We need 400 hand screws a year, two for each tape sealing machine. The screw sets how far in a heated sealing head stands, and the operator must be able to read steps of 0.05 mm.

Distances are from the outer face of the head's frame. The frame is 8 mm thick with a 6.6 mm hole. Behind it, from 8 to 13 mm deep, lies a brass nut plate threaded M6 x 0.5. The screw's tip pushes on the floor of a pocket in the sliding carriage, 17 mm deep at the middle setting. The pocket is 11 mm wide and 2.5 mm deep. A spring holds the carriage against the tip with up to 22 N (2.3 N/mm x 9.5 mm).

From the middle setting the screw travels 4 mm inward and 1 mm outward, where it must stop itself against the nut plate. It is fitted from outside. A fixed mark on the frame stands above the axis.

One turn moves the head 0.5 mm, so ten ticks on the screw make 0.05 mm each. They are engraved 0.3 mm deep in the outer end, where the operator looks.

The screw is turned from 303 stainless, 46.5 mm long. Its tip is 5 mm in diameter, thin enough to pass through the nut's thread from outside. Behind the tip a groove, 4 mm in diameter and 0.8 mm wide, takes a 0.7 mm retaining clip once the screw is through. At the middle setting the clip stands 1 mm inward of the nut plate, so it ends the outward travel there. At 9 mm across it fits the 11 mm pocket.

The M6 x 0.5 thread is 17 mm long and fills the nut over the whole travel. It ends in a 5.2 mm relief. An 11 mm sleeve follows, 4.5 mm off the frame, so 0.5 mm is left at 4 mm inward. The grip is 13 mm in diameter and 14 mm long.

The model, in OpenSCAD:

```openscad
// Seal adjuster. M6 x 0.5; each tick on its thimble is 0.05. The clip near its tip meets the nut plate at the end of the outward travel. Drawn at the middle setting: z points outward, and the frame's outer face lies at z = 50.

$fn = 96;
eps = 0.01;

E_CLIP_T = 0.7;
E_GROOVE = E_CLIP_T + 0.1;
RELIEF = 1.5;
SEAL_TRIM = 1;
CARRIAGE_OUT = 41;
FRAME_IN = CARRIAGE_OUT + SEAL_TRIM;
NUT_PLATE_T = 5;
ADJUSTER_TIP = 33;
ADJUSTER_SLEEVE = 54.5;
ADJUSTER_END = 79.5;
ADJUSTER_CLIP = FRAME_IN - NUT_PLATE_T - SEAL_TRIM;
THIMBLE_TICKS = 10;
THIMBLE_TICK = [4, 5.5];
TICK_DEEP = 0.3;

edge = 0.5;      // chamfer at both ends
broken = 0.35;   // chamfer at the shoulders

THIMBLE_ANGLES = [for (k = [0 : THIMBLE_TICKS - 1]) 90 + 360 * k / THIMBLE_TICKS];

// The 90 degree vee that a pointed cutter leaves along x.
module engrave(x0, x1) {
    tip = 0.01;
    hull()
        for (x = [x0, x1])
            translate([x, 0, tip - TICK_DEEP])
                cylinder(h = TICK_DEEP - tip + eps, r1 = tip, r2 = TICK_DEEP + eps);
}

module screw() {
    thimble = ADJUSTER_END - 14;
    rotate_extrude()
        polygon([
            [0, ADJUSTER_TIP],
            // tip
            [5 / 2 - edge, ADJUSTER_TIP],
            [5 / 2, ADJUSTER_TIP + edge],
            [5 / 2, ADJUSTER_CLIP - E_GROOVE],
            // clip groove
            [4 / 2, ADJUSTER_CLIP - E_GROOVE],
            [4 / 2, ADJUSTER_CLIP],
            // thread
            [6 / 2 - broken, ADJUSTER_CLIP],
            [6 / 2, ADJUSTER_CLIP + broken],
            [6 / 2, ADJUSTER_SLEEVE - RELIEF],
            // thread relief
            [5.2 / 2, ADJUSTER_SLEEVE - RELIEF],
            [5.2 / 2, ADJUSTER_SLEEVE],
            // sleeve
            [11 / 2 - broken, ADJUSTER_SLEEVE],
            [11 / 2, ADJUSTER_SLEEVE + broken],
            [11 / 2, thimble],
            // thimble
            [13 / 2 - broken, thimble],
            [13 / 2, thimble + broken],
            [13 / 2, ADJUSTER_END - edge],
            [13 / 2 - edge, ADJUSTER_END],
            [0, ADJUSTER_END]
        ]);
}

difference() {
    screw();
    for (angle = THIMBLE_ANGLES)
        translate([0, 0, ADJUSTER_END])
            rotate([0, 0, angle])
                engrave(THIMBLE_TICK[0], THIMBLE_TICK[1]);
}
```
